- The pivot end of a welded suspension wishbone on a polar rover; 40 a year.
- Holds a plastic flanged bush: 18 mm outside, 16 mm deep in the eye, flange 24 x 1 mm. A 16 mm steel pin turns in it.
- A 25 mm square tube is welded to the eye's side. Its end face lies 15 mm from the pin's axis, and the tube leaves at up to 20° from square, away from the flange side.
- On the flange side, a fixed plate stands 15.3 mm from the eye's middle.
- Load: 2.6 kN across the pin when the wheel brakes hard.
- Two eyes turn about one line and must still line up after welding.

Two eyes on one axis bind if welding pulls them out of line. So the bore is finished last: the block is welded to its leg first, then both eyes are drilled and reamed to 18 mm in one line.

The block is sawn from 30 mm square S235 bar, 28 mm long. With the flange's 1 mm it leaves 0.3 mm to the fixed plate. The flat side gives the tube a square seat: cut at 20°, the tube is 26.6 mm wide, so it still lands wholly on the 28 mm face.

Around the bore 6 mm of steel remain. The bush sees 2.6 kN / (16 x 16 mm), about 10 MPa. A 0.5 mm chamfer at one end leads the bush in.

The part in build123d (millimetres):

```python
"""Wishbone eye."""

from math import hypot
from build123d import *

def about(half, centre=0):
    return centre - half, centre + half


CUT = Mode.SUBTRACT
EYE = 30
EYE_LENGTH = 28
BUSH_D = 18


def outline(points, r=0, plane=Plane.XY):
    """A closed sketch. Its corners take the radius r, or their own third number."""
    with BuildSketch(plane) as sketch:
        Polygon(*[p[:2] for p in points], align=None)
        radii = [p[2] if len(p) > 2 else r for p in points]
        for radius in sorted(set(radii) - {0}):
            corners = [p for p, own in zip(points, radii) if own == radius]
            fillet([v for v in sketch.vertices() if any(hypot(v.X - p[0], v.Y - p[1]) < 1e-4 for p in corners)], radius)
    return sketch.sketch


def pad(points, zs, r=0, plane=Plane.XY, mode=Mode.ADD):
    extrude(outline(points, r, plane.offset(zs[0])), amount=zs[1] - zs[0], dir=plane.z_dir, mode=mode)


def oblong(us, vs):
    return [(us[0], vs[0]), (us[1], vs[0]), (us[1], vs[1]), (us[0], vs[1])]


def block(xs, ys, zs, r=0, mode=Mode.ADD):
    pad(oblong(xs, ys), zs, r, mode=mode)


def bosses(d, centres, zs, plane=Plane.XY, mode=Mode.ADD):
    with Locations(*[plane.location * Pos(u, v, (zs[0] + zs[1]) / 2) for u, v in centres]):
        Cylinder(d / 2, abs(zs[1] - zs[0]), mode=mode)


def disc(d, zs, mode=Mode.ADD):
    bosses(d, [(0, 0)], zs, mode=mode)


def bore(d, zs):
    disc(d, zs, CUT)


with BuildPart() as eye:
    block(about(EYE / 2), about(EYE / 2), about(EYE_LENGTH / 2))
    bore(BUSH_D, about(EYE_LENGTH / 2))
    chamfer(eye.edges().filter_by(GeomType.CIRCLE).sort_by(Axis.Z)[-1], 0.5)

result = eye.part
```
